- Drives and carries a floor robot on hard floors, short carpet and 10 mm sills.
- Datum: the wheel axis and the hub's inboard face.
- Hub rim: 18 mm wide, radius 29 mm at the inboard face, leaning in by 0.6° toward the other. Six keys, 60° apart, 2.4 mm wide, stand 1 mm above it along its full width.
- Rolling radius: 34 mm, since ride height and distance counting depend on it.
- Room: a fixed wall 1.6 mm beyond the inboard face, a gear case 1.5 mm beyond the outboard one, and 36 mm of radius.
- Load: 16 N of weight and up to 0.8 N m of torque, at 84 rpm.
- Damp floors, grit, hair; it must not mark floors.
- 200,000 a year.

Grip on a sill's edge and a hold on the hub under 0.8 N m decide this part. TPE grips, and it moulds in the same kind of press as the hard plastics, without curing.

The bore has a radius of 28.4 mm, 0.6 under the rim, so the tyre is stretched by 2 % and stays on without glue. The stretch also lifts the tread: moulded at 34 mm, it would come to √(34² + 29² − 28.4²) = 34.5 mm, which is 0.5 mm over the rolling radius. So the tread is moulded at a radius of 33.5 mm, and on the hub it comes to √(33.5² + 29² − 28.4²) = 34.0 mm. Friction alone need not carry the torque: six grooves take the hub's keys, each with 0.8/0.029/6 = 4.6 N on an 18 mm² flank, or 0.26 MPa.

The tread has two rows of 24 lugs, 2 mm high and 5.2 mm wide, with 3.6 mm gaps that can catch an edge. The rows are staggered by half a pitch, so one row's lugs bridge the other's gaps and the wheel rolls more evenly. The mould parts between the rows, and each half leans away from that line by 0.6°.

CAD program (CadQuery, mm):

```python
"""Tyre, as moulded. Its axis is Z; the hub's inboard face lies at z = -21.5, and +Z points outboard."""

import math
import cadquery as cq

TALL_DRAFT = 0.6  # upright walls lean by so much
TRACK, TYRE_R, TYRE_WIDE, HUB_R, LUGS = 230, 34, 18, 29, 24
ARM_X = 127.5  # floor of the gear case
TREAD_R = TYRE_R - 0.5  # as moulded; the stretch over the hub lifts it to TYRE_R


def drafted_disc(radius, height):
    """A disc on the XY plane that narrows by the draft as it rises."""
    top = radius - height * math.tan(math.radians(TALL_DRAFT))
    return cq.Workplane(obj=cq.Solid.makeCone(radius, top, height))


HUB_LOW = TRACK / 2 - TYRE_WIDE / 2 - ARM_X


def rim(stretch=0):
    """The hub's rim, with six keys that drive the tyre; the tyre is stretched over it."""
    keys = (
        cq.Workplane("XY")
        .polarArray(HUB_R - 1, 0, 360, 6)
        .rect(4, 2.4)
        .extrude(TYRE_WIDE, taper=TALL_DRAFT)
    )
    return drafted_disc(HUB_R - stretch, TYRE_WIDE).union(keys)


middle = HUB_LOW + TYRE_WIDE / 2

# one row of lugs, from the middle of the tread to its edge
tread = drafted_disc(TREAD_R, TYRE_WIDE / 2).rotate((0, 0, 0), (0, 0, 1), 180 / LUGS)
lugs = (
    cq.Workplane("XY")
    .polarArray(TREAD_R - 2, 0, 360, LUGS)
    .rect(5, 5.2)
    .extrude(TYRE_WIDE / 2, taper=TALL_DRAFT)
    .intersect(tread)
)
row = drafted_disc(TREAD_R - 2, TYRE_WIDE / 2).union(lugs)

# two staggered rows of lugs
tyre = row.union(row.mirror("XY").rotate((0, 0, 0), (0, 0, 1), 180 / LUGS))
tyre = tyre.translate((0, 0, middle)).cut(rim(0.6).translate((0, 0, HUB_LOW)))

result = tyre
```
